Requirements for the piece that ties together the rear ends of a model car's two motor-pod walls. Measure across from the car's centreline, up from the floor, and rearward from the walls' rear faces, in mm.

- The walls' inner faces are 43.5 out, their outer faces 50. They stand on a plate at 8.5 and end at 46.
- Each wall takes a 2.9 × 9.5 screw in its rear face, 46.75 out and 40 up.
- The flange of a sheet bracket rests 6 behind the faces, with 2.2 mm forming screws 19.5 out each side and 39 up.
- The bracket and its circuit board may pull 25 N forward in a crash.
- The walls' feet must not fold inward.
- Gears turn from 55 out. Axles, their bearing inserts and motors inside need everything beyond 4.5 ahead of the faces.
- Leave a third of the opening between the walls free for cooling air.
- 1,500 a year, used indoors.

The brace works as a frame: a bar across the top, a sill at the bottom and two posts between them. About 40% of the opening stays free.

The bar is 103 mm wide, 14 mm high and 6 mm deep. It is cored from behind to a tray with a 2 mm floor and solid ends. The wall screws sit in 6.2 mm counterbores with 3 mm of material under their heads.

The sill fits between the walls with 0.2 mm each side, so they can't fold inward. Sill and posts reach 2.5 mm ahead of the faces, within the 4.5 mm allowed.

The posts stand at the bracket's screws, so each 1.7 mm pilot hole runs through 8.5 mm of material. With 25 N shared by the two screws, the tray's floor alone would see 12.5 × 27 / 9.3 = 36 MPa, which PA6-GF30 bears.

Everything draws fore and aft, so a plain two-plate mould makes it.

CAD program (build123d, mm):

```python
"""Rear brace: x across from the centreline, y up from the floor, z rearward from the walls' rear faces."""

from build123d import *

SIDES = (-1, 1)  # left, right
CLEARANCE, PLATE_T = 6, 2.5
DECK = CLEARANCE + PLATE_T
DRAFT = 1
WALL = 2
M3_FREE = 3.4
SMALL_PILOT = 1.7
POD_X = 50
POD_T = 6.5
POD_TOP = 46
POD_MID = POD_X - POD_T / 2
BRACE_Z = 40
BRACE_W, BRACE_LOW, BRACE_T, POST_X, POST_W, SILL_H, FRAME_T = 103, 32, 6, 19.5, 6, 6, 2.5
BRACE_SEAT = 3
APRON_SLOT_Z = 39
CUT = Mode.SUBTRACT


def outline(points, plane=Plane.XY, r=0):
    """A polygon through (u, v) or (u, v, corner radius)."""
    with BuildSketch(plane) as shape:
        Polygon(*[p[:2] for p in points], align=None)
        for p in points:
            if radius := (p[2] if len(p) > 2 else r):
                fillet(shape.vertices().sort_by_distance((*p[:2], 0))[0], radius)
    return shape.sketch


def pad(width, height, r, at=(0, 0), z=0):
    """A rectangle with round corners."""
    with BuildSketch(Plane.XY.offset(z)) as shape:
        with Locations(at):
            RectangleRounded(width, height, r) if r else Rectangle(width, height)
    return shape.sketch


def discs(d, spots=((0, 0),), z=0):
    with BuildSketch(Plane.XY.offset(z)) as shape:
        with Locations(*spots):
            Circle(d / 2)
    return shape.sketch


def rise(sketch, height, lean=0, mode=Mode.ADD):
    """Extrudes a level sketch up or down; with a draft angle it narrows on the way."""
    way, prisms = (0, 0, 1 if height > 0 else -1), []
    for face in sketch.faces():
        with BuildPart(mode=Mode.PRIVATE) as prism:
            extrude(face, abs(height), dir=way)
            if lean:
                draft([f for f in prism.faces() if abs(f.normal_at().Z) < 0.5], Plane(face.center(), z_dir=way), lean)
        prisms.append(prism.part)
    add(prisms, mode=mode)


def both_sides(half):
    return [*half, *[(-p[0], *p[1:]) for p in reversed(half)]]


def brace_frame():
    """Adds the sill and two posts that stand between the pod sides."""
    sill, top, out, inner = POD_X - POD_T - 0.2, DECK + SILL_H, POST_X + POST_W / 2, POST_X - POST_W / 2
    rise(outline(both_sides([(inner, top, 1), (inner, POD_TOP - 2), (out, POD_TOP - 2), (out, top, 1), (sill, top), (sill, DECK)])), -FRAME_T, DRAFT)


def brace_bar(width, depth, bosses):
    """Adds the top bar: a tray that opens outward, between solid ends."""
    middle = (POD_TOP + BRACE_LOW) / 2
    rise(pad(width, POD_TOP - BRACE_LOW, 2.5, (0, middle)), depth, DRAFT)
    with BuildSketch(Plane.XY.offset(depth)) as tray:
        with Locations((0, middle)):
            RectangleRounded(2 * POD_MID - 9, POD_TOP - BRACE_LOW - 2 * WALL, 1)
        with Locations(*[(s * bosses[0], middle) for s in SIDES]):
            Rectangle(bosses[1], POD_TOP, mode=CUT)
    rise(tray.sketch, WALL - depth, DRAFT, CUT)
    rise(discs(M3_FREE, [(s * POD_MID, BRACE_Z) for s in SIDES]), depth, mode=CUT)
    rise(discs(6.2, [(s * POD_MID, BRACE_Z) for s in SIDES], depth), BRACE_SEAT - depth, DRAFT, CUT)


with BuildPart() as brace:
    brace_bar(BRACE_W, BRACE_T, (POST_X, 4.4))
    brace_frame()
    rise(discs(SMALL_PILOT, [(s * POST_X, APRON_SLOT_Z) for s in SIDES], BRACE_T), -BRACE_T - FRAME_T, mode=CUT)

result = brace.part
```
